Over the rear wheel of a children's kick scooter (120 mm across, 23 mm wide) we need the guard that the child treads on to brake; all positions here run from that wheel's axle. It turns on two rivets with 6 mm shoulders, 3.2 mm long, 37 mm ahead at axle height, between arms 35 mm apart, and rests on the floor, 9 mm below the axle, of a deck chamber 31 mm wide and 21 mm high that opens 86 mm ahead; a return spring, 9 mm outside, 7.6 mm inside and 19 mm long, stands 92 mm ahead under the chamber's roof. Turned down 8 degrees, it lays a steel shoe dished 2.4 mm deep, 66 x 22 x 1.2 mm with two 2.9 mm tapping screws 56 mm apart, on the tread, centred 32 degrees ahead of the wheel's top, under a 200 N heel or at worst a 500 N rider, in all weathers; 60,000 a year.

The guard, pivot ears, shoe seat and spring tongue can all be one moulding, in 30% glass-filled nylon for its stiffness. Walls are 2.5 mm, and the inside has 0.7 degrees of draft for the slide that forms it. At 34 mm wide it clears each arm by 0.5 mm, and its 6.4 mm bores turn freely on the rivets.

Heel load and drag pass from the shoe to the ears, so three 2.5 mm ribs carry the shoe and run on down the front wall. The ears' roots have a 12 mm radius, because the force turns a corner there. Two 7 mm bosses with 2.4 mm pilot holes take the screws.

In front, a tongue 16 mm wide and 2 mm thick lies on the chamber's floor as the stop, and a tapered peg on it centres the spring. A whole rider standing on the guard is the case to test.

CAD program (build123d, mm):

```python
"""Fender, with the brake released. The origin lies on the ground under the front axle, -y is ahead and z is up; the rear wheel's axle, the brief's datum, is at y = 545, z = 60."""

import math
from build123d import *

WHEEL_D, WHEEL_W, WHEELBASE = 120, 23, 545
AXLE_Z = WHEEL_D / 2
TYRE_FLAT_R = 50.5
DECK_Z0 = 49
DECK_WALL = 2
RIVET_Y = 508
SHOULDER_D = 6
FENDER_T = 2.5
FENDER_W, FENDER_Y, FENDER_R, SKIRT_R, FENDER_END = 34, 460, 85, 72, 578
RIB_T, RIB_PITCH, BOSS_D, FENDER_DRAFT, BRAKE_SWING = 2.5, 9.5, 7, 0.7, 8
RIB_TOE_Y, RIB_KNEE, RIB_KNEE_R, EAR_ROOT_R = 481, 6, 10, 12  # the ribs and the ears' round roots carry the brake's drag
LINER_L = 66
LINER_T = 1.2
LINER_DISH = 2.4
LINER_ANGLE = 32
LINER_SCREWS = 56
LINER_Z = WHEEL_D / 2 - LINER_DISH
PILOT_D = 2.4
BRAKE_SPRING_Y = 453
TONGUE_W, TONGUE_T, TONGUE_ROOT_R = 16, 2, 1.5
TONGUE_Z = DECK_Z0 + DECK_WALL
DRAFT = 1
UP = (Align.CENTER, Align.CENTER, Align.MIN)
LINER = Pos(0, RIVET_Y, AXLE_Z) * Rot(BRAKE_SWING, 0, 0) * Pos(0, WHEELBASE - RIVET_Y, 0) * Rot(LINER_ANGLE, 0, 0)  # on the rear axle when braking


def polar(r, angle, centre=(0, 0)):
    return centre[0] + r * math.cos(math.radians(angle)), centre[1] + r * math.sin(math.radians(angle))


def corner(sketch, *points):
    return [sketch.vertices().sort_by_distance((*p, 0))[0] for p in points]


def fender_room(inset, taper=0):
    """The fender's crown, inset from its outside, and filled out downward and to the rear."""
    top = AXLE_Z + FENDER_R - inset
    with BuildPart() as room:
        with BuildSketch(Plane.YZ) as side:
            y = FENDER_Y + inset
            Polygon((y - 1.4, 0), (800, 0), (800, top + 8), (560, top - 1), (y + 48 - inset / 2, top), (y, 82 - inset / 4), align=None)
            fillet(corner(side, (y + 48, top)), 50 - inset)
            fillet(corner(side, (y, 82)), 16 - inset)
            fillet(corner(side, (560, top)), 200)
        extrude(amount=FENDER_W / 2 - inset, both=True)
        flanks = room.faces().filter_by(Axis.X)
        if taper:
            draft(flanks, Plane.XY.offset(AXLE_Z), taper)
        flanks = room.faces().sort_by(SortBy.AREA)[-2:]
        fillet([e for e in flanks.edges() if e.center().Z > 10 and e.center().Y < 790], 13 - inset)
    return room.part


def tread(grow):
    """The tyre's crown about the liner's origin, grown all round."""
    crown = WHEEL_D / 2 - TYRE_FLAT_R
    r = (crown ** 2 + (WHEEL_W / 2) ** 2) / (2 * crown) + 0.3
    return Torus(WHEEL_D / 2 - r, r + grow, rotation=(0, 90, 180), mode=Mode.PRIVATE)


def liner_seat():  # three ribs and two bosses carry the liner by its rim; the ribs run on down to the ears, and the middle one braces the tail
    top, end = LINER_Z + LINER_T, LINER_L / 2
    tail = [tuple((LINER.inverse() * Pos(0, FENDER_END - y, z)).position)[1:] for y, z in ((14, 137), (4, 150))]
    foot = [tuple((LINER.inverse() * Pos(0, y, TONGUE_Z + 1)).position)[1:] for y in (BRAKE_SPRING_Y, RIB_TOE_Y)]
    knee = (-end - RIB_KNEE, top)
    with BuildPart() as seat:
        for x, brace in ((0, tail), (RIB_PITCH, []), (-RIB_PITCH, [])):
            with BuildPart() as rib:
                with BuildSketch(Plane.YZ.offset(x)) as side:
                    Polygon(*foot, knee, (end, top), *brace, (end + 8, top + 30), (-end - 3, top + 30), align=None)
                    fillet(corner(side, knee), RIB_KNEE_R)
                extrude(amount=RIB_T / 2, both=True)
                draft(rib.faces().filter_by(Axis.X), Plane.XY.offset(top), -0.6)
        with Locations((0, 0, top)), GridLocations(0, LINER_SCREWS, 1, 2):
            Cone(BOSS_D / 2, BOSS_D / 2 + 0.3, 25, align=UP)
            Cone(PILOT_D / 2, PILOT_D / 2 - 0.1, 25, align=UP, mode=Mode.SUBTRACT)
        add(tread(LINER_T + 0.5), mode=Mode.SUBTRACT)
        add(LINER.inverse() * fender_room(1), mode=Mode.INTERSECT)
    return LINER * seat.part


axle, rivet = (WHEELBASE, AXLE_Z), (RIVET_Y, AXLE_Z)
ear = AXLE_Z - TONGUE_Z
with BuildPart() as fender:
    add(fender_room(0))
    add(fender_room(FENDER_T, FENDER_DRAFT), mode=Mode.SUBTRACT)
    with BuildSketch(Plane.YZ) as side:
        with BuildLine():
            start = math.degrees(math.asin(ear / SKIRT_R))
            skirt = CenterArc(axle, SKIRT_R, 180 - start, start - 90)
            tail = TangentArc(skirt @ 1, (FENDER_END - 10, AXLE_Z + SKIRT_R + 2), tangent=skirt % 1)
            tip = TangentArc(tail @ 1, (FENDER_END, AXLE_Z + FENDER_R - 1), tangent=tail % 1)
            Polyline(tip @ 1, (FENDER_END, 160), (FENDER_Y - 5, 160), (FENDER_Y - 5, TONGUE_Z), (RIVET_Y, TONGUE_Z))
            CenterArc(rivet, ear, -90, 180)
            Line((RIVET_Y, AXLE_Z + ear), skirt @ 0)
        make_face()
        fillet(corner(side, polar(SKIRT_R, 180 - start, axle)), EAR_ROOT_R)
    extrude(amount=FENDER_W, both=True, taper=DRAFT, mode=Mode.INTERSECT)
    with Locations((0, *rivet)):
        Cylinder(SHOULDER_D / 2 + 0.2, 2 * FENDER_W, rotation=(0, 90, 0), mode=Mode.SUBTRACT)
    add(liner_seat())
    with BuildSketch(Plane.YZ) as tongue:  # the tongue under the spring
        toe, wall, heel, seat = BRAKE_SPRING_Y - 7, FENDER_Y - 1, FENDER_Y + 2, TONGUE_Z + TONGUE_T
        Polygon((toe, TONGUE_Z), (heel, TONGUE_Z), (heel, seat + 2), (wall, seat + 2), (wall, seat), (toe, seat), align=None)
        fillet(corner(tongue, (wall, seat)), TONGUE_ROOT_R)
    extrude(amount=TONGUE_W / 2, both=True, taper=DRAFT)
    with Locations((0, BRAKE_SPRING_Y, TONGUE_Z + 1)):
        Cone(3.5, 2.5, TONGUE_T + 2, align=UP)

result = fender.part
```
